This sprocket pulls a conveyor's slat chain, which wraps half round it. Hinge knuckles 13 mm in diameter and 42 wide follow each other at a 38.1 mm pitch; the slats' inner faces lie 3 mm outside the line from pin to pin. It sits on a 25 mm shaft with an 8 × 7 key, 50 mm long, that reaches from 15 mm on one side of the chain's middle to 35 mm on the other. Side plates stand 45 mm from the middle. The drive gives 56 N·m, and 85 for a moment when something jams, at up to 70 rpm without oil. One per machine, 30 a year.

Eleven pockets put the pins on a radius of 38.1 / (2 sin(180°/11)) = 67.6 mm, so a jam pulls the chain with 85 / 0.0676 = 1,260 N, shared by the five or six knuckles in mesh.

The pockets are 13.4 mm wide, 0.4 more than the knuckles. The rim is turned to 133 mm: midway between pins the slats pass at 67.9 mm, 1.4 clear of it.

Acetal runs dry against the chain. It is turned from a sawn blank, the pockets are milled and the keyway broached, so no special cutter is needed. The key decides the length. The 40 mm body alone would not cover it, so a hub of 60 mm diameter adds 20. In a jam the key then presses with 6,800 N / (3 × 42 mm) = 54 MPa, below acetal's yield of about 65, but not for long. An M8 set screw in the hub stops it sliding.

CAD program (CadQuery, mm):

```python
"""Chain sprocket."""

import math
import cadquery as cq

KEY_W, KEY_DEPTH = 8, 3.3  # DIN 6885: width, depth in hub
LEAD_IN = 0.5
SLAT_PITCH = 38.1
KNUCKLE_D = 13
POCKETS = 11
SPROCKET_W = 40
SPROCKET_R = SLAT_PITCH / 2 / math.sin(math.pi / POCKETS)
SPROCKET_D, BORE = 133, 25
SPROCKET_HUB, SPROCKET_HUB_L, POCKET_D = 60, 20, KNUCKLE_D + 0.4


def sprocket_blank():
    """The turned disc and hub, with a lead-in at each end."""
    bottom, shoulder = -SPROCKET_W / 2, SPROCKET_W / 2
    top = shoulder + SPROCKET_HUB_L
    rim, hub, bore, c = SPROCKET_D / 2, SPROCKET_HUB / 2, BORE / 2, LEAD_IN
    return (
        cq.Workplane("XZ")
        .polyline([
            (rim - c, bottom),
            (rim, bottom + c),
            (rim, shoulder),
            (hub, shoulder),
            (hub, top - c),
            (hub - c, top),
            (bore + c, top),
            (bore, top - c),
            (bore, bottom + c),
            (bore + c, bottom),
        ])
        .close()
        .revolve(360, (0, 0), (0, 1))
    )


pockets = (
    cq.Workplane("XY", origin=(0, 0, -SPROCKET_W / 2))
    .polarArray(SPROCKET_R, 180, 360, POCKETS)
    .circle(POCKET_D / 2)
    .extrude(SPROCKET_W)
)

# A DIN 6885 keyway in the hub, toward +x
keyway = (
    cq.Workplane("XY", origin=(0, 0, -SPROCKET_W))
    .box(BORE / 2 + KEY_DEPTH, KEY_W, 2 * SPROCKET_W + SPROCKET_HUB_L, centered=(False, True, False))
)

screw_hole = (
    cq.Workplane("XZ", origin=(0, 0, (SPROCKET_W + SPROCKET_HUB_L) / 2))
    .circle(8 / 2)
    .extrude(-SPROCKET_HUB / 2)
)

result = sprocket_blank().cut(pockets).cut(keyway).cut(screw_hole)
```
